This part joins the neck of an animated dinosaur to the lower bearing of its turning head.

Datum: the head's turning axis, where it crosses the part.

- Below, a UCFL204 flange bearing is centred on the axis. Its two M10 bolts are 45 mm to the left and right. A 20 mm shaft passes through.
- Below and behind, the flat top of a steel neck beam, 40 mm wide and centred, starts 40 mm behind the axis. It is level with the bearing's mounting face.
- Above, a 40 mm square steel post stands centred 72 mm behind the axis and 25 mm to the right.
- A 250 N pull on the snout gives 1.25 kN across the shaft, 18 mm below the mounting face, and 320 N along it. The post brings the opposite 1.25 kN, acting 84 mm above the part.
- The hide leaves 90 mm to each side.
- 30 a year, for indoor and outdoor figures.

Bearing and beam share one plane, so a flat plate can lie on both. Laser cutting gives the outline and all three holes in one setting, without a tool. S235 welds to the beam and the post.

The plate is 6 mm thick. It reaches 35 mm ahead of the axis, 102 mm behind it and 62 mm to each side, so 62 mm of its length rests on the beam. Its left rear corner is cut away.

For the bearing's load, the worst section is at the beam's end. The pull along the shaft gives 320 × 40 = 13 N m. The force across it acts 21 mm from mid-plate and gives 26 N m. The plate is 121 mm wide there, but the beam holds only 40 mm of that. Counting those 40 mm alone makes 39,000 / 240 = 163 MPa, below the 235 MPa at which S235 yields. The post stands partly beside the beam, so how the plate passes on its load is to be tested.

The centre hole is 24 mm, which clears the 20 mm shaft all round. The bolt holes are 11 mm, so the bearing can be shifted slightly into line. Outer corners are rounded to 8 mm.

The part in CadQuery (millimetres):

```python
"""Lower neck plate. The head's axis crosses it at x = -280, y = 0; x (u) runs back along the neck, y to the right, z up from the bearing's mounting face."""

import cadquery as cq

PLATE = 6
HEAD_U = -280
NECK_FLOOR_OUTLINE = [(-315, -62), (-245, -62), (-178, -28), (-178, 62), (-315, 62)]  # u, y
PLATE_CORNER = 8
BORE = 20
UNIT_HOLES = 90

result = (
    cq.Workplane("XY")
    .polyline(NECK_FLOOR_OUTLINE)
    .close()
    .extrude(PLATE)
    .edges("|Z")
    .fillet(PLATE_CORNER)
    .faces(">Z")
    .workplane(origin=(HEAD_U, 0, 0))
    .hole(BORE + 4)
    .pushPoints([(0, -UNIT_HOLES / 2), (0, UNIT_HOLES / 2)])
    .hole(11)
)
```
